- Adapter between a small spring brake and the side of a belt drive's end block. The brake stops a picking arm from drifting on a slope.
- Datum: the drive shaft's axis.
- The block offers four M4 threads at ±15 and ±14 mm. Its ball bearing, 24 mm outside, lies flush with the surface, free to slide in its seat. The shaft there carries a circlip whose ears reach about 10 mm from the axis.
- The brake is 56 mm in diameter, seats flat, and has three M3 through screws on a 24 mm radius. Its 20 mm hub turns just beyond the adapter.
- Braking torque: 1 N·m.
- Outdoors, on a moving rail.
- 20 pieces a year.

The two screw patterns don't match, so a disc between them carries both. It is 56 mm in diameter, like the brake, and laser-cut from 6 mm 6061-T6.

The brake seats flat over the four M4 screws, so these are countersunk from that side. The three M3 holes are tapped through the full 6 mm, two diameters. At the closest pair, 1.3 mm of metal remains between thread and countersink.

The centre hole is 22 mm. It clears the circlip and the 20 mm hub, yet covers the bearing's outer ring by 1 mm all round, so the ring can't creep out of its seat.

Strength doesn't decide anything here. With the M4 screws 20.5 mm from the axis, 1 N·m puts about 12 N on each.

CAD program (build123d, mm):

```python
"""Brake plate."""

import math
from build123d import *

UP = (0, 0, 1)
DOWN = (0, 0, -1)
UNDER_TOP = (Align.CENTER, Align.CENTER, Align.MAX)
CLEAR = {3: 3.4, 4: 4.5, 5: 5.5, 6: 6.6, 8: 9, 10: 11}
COUNTERSINK = {3: 6.9, 4: 9.2, 5: 11.4, 8: 18.2}


def corners(a, b, z=0):
    return [(i * a, j * b, z) for i in (-1, 1) for j in (-1, 1)]


def level(points, z):
    return [(p[0], p[1], z) for p in points]


def polar(radius, degrees, about=(0, 0)):
    return about[0] + radius * math.cos(math.radians(degrees)), about[1] + radius * math.sin(math.radians(degrees))


BRAKE_D = 56
BRAKE_PLATE_T = 6
BRAKE_PLATE_HOLE = 22
BRAKE_SCREWS = [(*polar(24, 120 * k), 0) for k in range(3)]
BELL_SCREWS = corners(15, 14)


def entering(point, way):
    """The place of a hole or screw that enters at a point and runs that way."""
    return Plane(origin=point, z_dir=-Vector(way)).location


def holes(points, way, d, depth):
    with Locations(*[entering(p, way) for p in points]):
        Cylinder(d / 2, depth, align=UNDER_TOP, mode=Mode.SUBTRACT)


def countersinks(points, way, size, depth):
    holes(points, way, CLEAR[size], depth)
    with Locations(*[entering(p, way) for p in points]):
        Cone(0, COUNTERSINK[size] / 2, COUNTERSINK[size] / 2, align=UNDER_TOP, mode=Mode.SUBTRACT)


def rod(d, z0, z1, mode=Mode.ADD):
    with Locations((0, 0, (z0 + z1) / 2)):
        Cylinder(d / 2, abs(z1 - z0), mode=mode)


with BuildPart() as plate:
    rod(BRAKE_D, 0, BRAKE_PLATE_T)
    rod(BRAKE_PLATE_HOLE, 0, BRAKE_PLATE_T, Mode.SUBTRACT)
    countersinks(level(BELL_SCREWS, BRAKE_PLATE_T), DOWN, 4, BRAKE_PLATE_T)
    holes(BRAKE_SCREWS, UP, 3, BRAKE_PLATE_T)

result = plate.part
```
